A satellite antenna with a built-in compass stands on a short mast on the drone's upper hub plate. The foot joins mast to plate, and it must keep the compass's heading when the mast is taken off and put back.

Interfaces, from the mast's axis on the plate's top face:
- The plate is 2 mm thick. It has a 4.5 mm hole on the axis for an M4 × 10 screw from below, and a 4.03 mm hole for a 4 × 10 dowel, 8 mm to the side.
- The mast is a 12 mm tube, to be bonded in. Its lower end stands 14 mm above the plate.

The antenna weighs 60 g, about 170 mm above the plate. Allow 5 g sideways, which gives 0.5 N m at the foot. Rain and spray reach it. The yearly need is 40.

Everything here but the dowels lies on one axis, so the foot is turned from 6061-T6 bar, with only the underside's holes left for the mill.

The flange is 28 across. Against 0.5 N m its edge needs 0.5 / 0.014 = 36 N from the screw, which an M4 gives easily. The boss is 18 across and 34 high. It holds the tube over 20 mm, in a bore of 12.2 that leaves 0.1 all round for adhesive.

One central screw would let the foot turn, and a single dowel beside it wouldn't keep the heading. The screw has 0.25 of play all round in its 4.5 hole, so the foot could swing about that dowel by 0.25 / 8 = 0.031, or 1.8° either way, and might go back up to 3.6° off. Two dowels therefore hold it, both 8 from the axis and 120° apart. Each is pressed 7 into a reamed hole and slides into the plate.

Each hole is drilled 7.6 deep and reaches 9.9 from the axis, which is outside the boss. The flange therefore rises to the boss in a cone, between 5 and 10 above the plate, and keeps 1 of metal outside the drill's end.

The plate has a hole for the first dowel only. Its designer is asked for a second one of 4.1, also 8 from the axis and 120° anticlockwise from the first, seen from above; without it the foot doesn't seat. The dowels stand 13.9 apart, and their play of 0.015 and 0.05 leaves 0.065 / 13.9 = 0.0047, or about 0.3° either way. Straight opposite each other, they would also let the foot go on back to front.

The model, in CadQuery:

```python
"""Mast foot."""

import math

import cadquery as cq

LEAD = 0.5  # lead-in chamfer of bores and spigots
BOND = 0.2  # a bonded seat over its tube
DOWEL_D = 4
DOWEL_IN = 7
DOWEL_SEAT = 3.98
MAST_D = 12
MAST_SEAT = 14
FOOT_D, FOOT_T, FOOT_BOSS_D, FOOT_H = 28, 5, 18, 34
FOOT_DOWEL = 8  # both dowels, from the mast's axis; they keep the compass's heading
DOWEL_ANGLES = (0, 120)  # not opposite, so that the foot goes on only one way round


def dowel_seat(points, depth=DOWEL_IN):
    """A reamed hole, with its drill running on."""
    seats = cq.Workplane("XY").pushPoints(points)
    reamed = seats.circle(DOWEL_SEAT / 2).extrude(depth)
    drilled = seats.circle((DOWEL_D - 0.2) / 2).extrude(depth + 0.6)
    return reamed.union(drilled)


MAST_FOOT = [(0, 0), (FOOT_D / 2, 0), (FOOT_D / 2, FOOT_T), (FOOT_BOSS_D / 2, 2 * FOOT_T), (FOOT_BOSS_D / 2, FOOT_H - LEAD), (FOOT_BOSS_D / 2 - LEAD, FOOT_H), (0, FOOT_H)]
DOWELS = [(FOOT_DOWEL * math.cos(math.radians(a)), FOOT_DOWEL * math.sin(math.radians(a))) for a in DOWEL_ANGLES]

foot = (
    cq.Workplane("XZ")
    .polyline(MAST_FOOT)
    .close()
    .revolve(360, (0, 0, 0), (0, 1, 0))
    .faces(">Z")
    .workplane(origin=(0, 0, FOOT_H))
    .hole(MAST_D + BOND, FOOT_H - MAST_SEAT)
    .faces(">Z")
    .edges(cq.selectors.RadiusNthSelector(0))
    .chamfer(LEAD)
    .cut(cq.Workplane("XY").circle(4 / 2).extrude(MAST_SEAT))
    .cut(dowel_seat(DOWELS))
)

result = foot
```
